- Moves the second finger of a small gripper, as the mirror of a motor-driven crank that it meshes with.
- Datum: its own pivot, an M3 screw. Angles are measured from the line to the finger's pin.
- Finger's pin: an M3 screw 31 mm from the pivot.
- Driving crank: axis 25.5 mm away, with teeth of module 1.5 and 20° on a 17-tooth circle. One tooth is centred 63.5° from its own arm. Both arms always make equal angles.
- Motion: from 2° to 67° outward from straight ahead, so the line to the driver sweeps from 92° to 157°.
- Load: half the motor's stall torque, 0.39 N m.
- The driver is 3 mm thick and lies in the same layer.
- Classroom use with frequent short moves; 2,000 a year.

To mirror the driver, this crank needs the same 17-tooth pitch circle, but with its teeth half a pitch on, so that a tooth meets a gap. Its first tooth therefore stands at 74.1°.

Only a sector is needed. Seven teeth run from 74° to 201° and cover the 92° to 157° that the mesh uses, with teeth to spare at both ends. Each is thinned by 0.125 mm, which gives the pair 0.25 mm of backlash.

The blank is laser-cut from 3 mm 5052 aluminium, and the teeth are milled because their flanks must roll on each other. At stall a tooth carries 0.39 / 0.01275 = 31 N, about 42 MPa at its root if the whole load acts at its tip.

The arm is 8.4 mm wide. 390 N mm on 3 x 8.4² / 6 = 35 mm³ gives 11 MPa, and 2.6 mm of metal remains beside the 3.2 mm pin hole. The pivot hole is also 3.2 mm. Two 2.2 mm holes flank it.

The model, in CadQuery:

```python
"""Idle crank."""

import math
import cadquery as cq

THICK_SHEET = 3
M2_HOLE = 2.2
M3_HOLE = 3.2
HORN_PCD = 14
MODULE, TEETH, SECTOR_TEETH, FIRST_TOOTH, BACKLASH = 1.5, 17, 7, 63.5, 0.25
IDLE_TOOTH = FIRST_TOOTH + 180 / TEETH
CRANK_L = 31
CRANK_W = 8.4
CRANK_DISC = 25


def polar(r, angle):
    return r * math.cos(math.radians(angle)), r * math.sin(math.radians(angle))


HORN_SCREWS = [polar(HORN_PCD / 2, a) for a in range(0, 360, 90)]


def tooth():
    """One 20 degree involute tooth along +X; an arc follows each flank."""
    pitch_r = MODULE * TEETH / 2
    base_r = pitch_r * math.cos(math.radians(20))

    def half_angle(r):
        involute = lambda a: math.tan(a) - a
        return math.degrees((math.pi * MODULE - BACKLASH) / 4 / pitch_r + involute(math.radians(20)) - involute(math.acos(min(1.0, base_r / r))))

    flank = [polar(r, half_angle(r)) for r in (base_r, pitch_r + 0.2 * MODULE, pitch_r + MODULE)]
    foot = polar(pitch_r - 1.6 * MODULE, half_angle(base_r))
    lower = [(x, -y) for x, y in flank]
    return (
        cq.Workplane("XY")
        .moveTo(*foot)
        .lineTo(*flank[0])
        .threePointArc(flank[1], flank[2])
        .lineTo(*lower[2])
        .threePointArc(lower[1], lower[0])
        .lineTo(foot[0], -foot[1])
        .close()
        .extrude(THICK_SHEET)
    )


first_tooth = IDLE_TOOTH

crank = (
    cq.Workplane("XY")
    .circle(CRANK_DISC / 2)
    .extrude(THICK_SHEET)
    .polyline([(0, 0)] + [polar(CRANK_DISC, a) for a in (0, 70, 140, first_tooth + (SECTOR_TEETH - 0.2) * 360 / TEETH)])
    .close()
    .cutBlind(THICK_SHEET)
    .moveTo(0, 0)
    .circle(MODULE * (TEETH / 2 - 1.25))
    .extrude(THICK_SHEET)
)

for i in range(SECTOR_TEETH):
    crank = crank.union(tooth().rotate((0, 0, 0), (0, 0, 1), first_tooth + i * 360 / TEETH))

arm = cq.Workplane("XY").center(CRANK_L / 2, 0).slot2D(CRANK_L + CRANK_W, CRANK_W).extrude(THICK_SHEET)
horn_holes = cq.Workplane("XY").pushPoints(HORN_SCREWS[::2]).circle(M2_HOLE / 2).extrude(THICK_SHEET)
pivot_holes = cq.Workplane("XY").pushPoints([(0, 0), (CRANK_L, 0)]).circle(M3_HOLE / 2).extrude(THICK_SHEET)

result = crank.union(arm).cut(horn_holes).cut(pivot_holes)
```
